In a robot's hip, this piece carries torque from the roll servo's horn up to a bar that belongs to the pelvis side. Both faces lie in one plane. From the roll axis: the horn is 28 across, with eight M2.5 threads on a 22 circle and a 10 mm pilot. The bar's end face is 37 wide and 6 high, its middle 36 above the axis. It has M2.5 threads at ±8 and 3 mm dowels at ±14 that stand out 2 mm. The servo gives up to 10 N m, and its torque reverses with every step. Two are needed each year.

Reversing torque would work screws loose in their clearance holes, so the dowels take it: 10 N m over 28 mm is 357 N on each. In 2 mm of 6061-T6 that presses with 357 / (3 × 2) = 60 MPa, well within the metal, and the dowels end flush with the outer face. The two screws at ±8 only hold the cheek on.

One dowel hole is round and reamed to 3.02. The other is a slot 0.6 longer, lying along the line between them, so an error in pitch doesn't matter. The force acts across the slot, where the fit stays close.

The sides run straight beside the dowels, which keeps at least 2.7 mm of metal outside their holes, then narrow to 30 near the horn. All eight horn screws are used, at about 114 N each. Two small ears stand beyond the horn's end. It is milled from sheet and tumbled.

The part in FreeCAD (millimetres):

```python
"""Rear cheek."""

import FreeCAD as App
import Part
from FreeCAD import Vector
from math import cos, radians, sin

SIDES = (1, -1)  # the robot's left and right
CLEAR_M25 = 2.7
DRIVE_DOWEL_SLIP = 3.02
SLOT_PLAY = 0.3  # each way along a slot
SHEET = 2  # the cheek's thickness
HORN_PCD = 22
PILOT_HOLE = 10.2
CAGE_Z0 = 43
DECK_T = 6
BEARING_T = 5
BEARING_SUNK = 1
HIP_BAR_W = 37
HIP_BAR_TOP = CAGE_Z0 + BEARING_SUNK - BEARING_T
REAR_SCREW_X, HIP_DOWEL_X = 8, 14  # two dowels take the roll torque from the rear cheek into the bar


def horn_points(count=8):
    """The horn's bolt circle; a count of four gives only its diagonal holes."""
    return [(HORN_PCD / 2 * cos(radians(45 + 360 * k / count)), HORN_PCD / 2 * sin(radians(45 + 360 * k / count))) for k in range(count)]


def holes(points, d):
    return [Part.makeCylinder(d / 2, SHEET, Vector(x, y, 0)) for x, y in points]


def slot(x, y, d):
    r = d / 2
    x0, x1 = x - SLOT_PLAY, x + SLOT_PLAY
    wire = Part.Wire([
        Part.LineSegment(Vector(x0, y - r, 0), Vector(x1, y - r, 0)).toShape(),
        Part.Arc(Vector(x1, y - r, 0), Vector(x1 + r, y, 0), Vector(x1, y + r, 0)).toShape(),
        Part.LineSegment(Vector(x1, y + r, 0), Vector(x0, y + r, 0)).toShape(),
        Part.Arc(Vector(x0, y + r, 0), Vector(x0 - r, y, 0), Vector(x0, y - r, 0)).toShape(),
    ])
    return Part.Face(wire).extrude(Vector(0, 0, SHEET))


def hole_and_slot(x, ys, d):
    """Round holes at -x, and slots at +x that take up an error in their pitch."""
    return holes([(-x, y) for y in ys], d) + [slot(x, y, d) for y in ys]


def horn_holes(count=8):
    return holes([(0, 0)], PILOT_HOLE) + holes(horn_points(count), CLEAR_M25)


def symmetric(*half):
    """A polygon from the corners of its right half, listed from the bottom up."""
    corners = [*half, *[(-x, y) for x, y in reversed(half) if x]]
    points = [Vector(x, y, 0) for x, y in corners]
    return Part.Face(Part.makePolygon(points + points[:1]))


def fork_leg(root_w, root, straight=0):
    """Leg of a hip or ankle fork: the axis is the origin, the root lies at y = root, two ears guard the far end."""
    profile = symmetric((7, -14.5), (8.5, -18.5), (13, -18.5), (15, -8), *([(root_w / 2, root - straight)] if straight else []), (root_w / 2, root))
    leg = profile.extrude(Vector(0, 0, SHEET))
    ear_edges = [e for e in leg.Edges if e.BoundBox.ZLength > SHEET / 2 and -19 < e.CenterOfMass.y < -14]
    leg = leg.makeFillet(1.6, ear_edges)
    return leg.cut(horn_holes())


def make_rear_cheek():
    """On the roll horn: the drive's 10 N m put 360 N on each dowel, across the slot."""
    cheek = fork_leg(HIP_BAR_W, HIP_BAR_TOP + 0.5, straight=DECK_T)
    screws = holes([(s * REAR_SCREW_X, HIP_BAR_TOP - DECK_T / 2) for s in SIDES], CLEAR_M25)
    dowels = hole_and_slot(HIP_DOWEL_X, [HIP_BAR_TOP - DECK_T / 2], DRIVE_DOWEL_SLIP)
    return cheek.cut(screws + dowels)


result = make_rear_cheek()
Part.show(result)
```
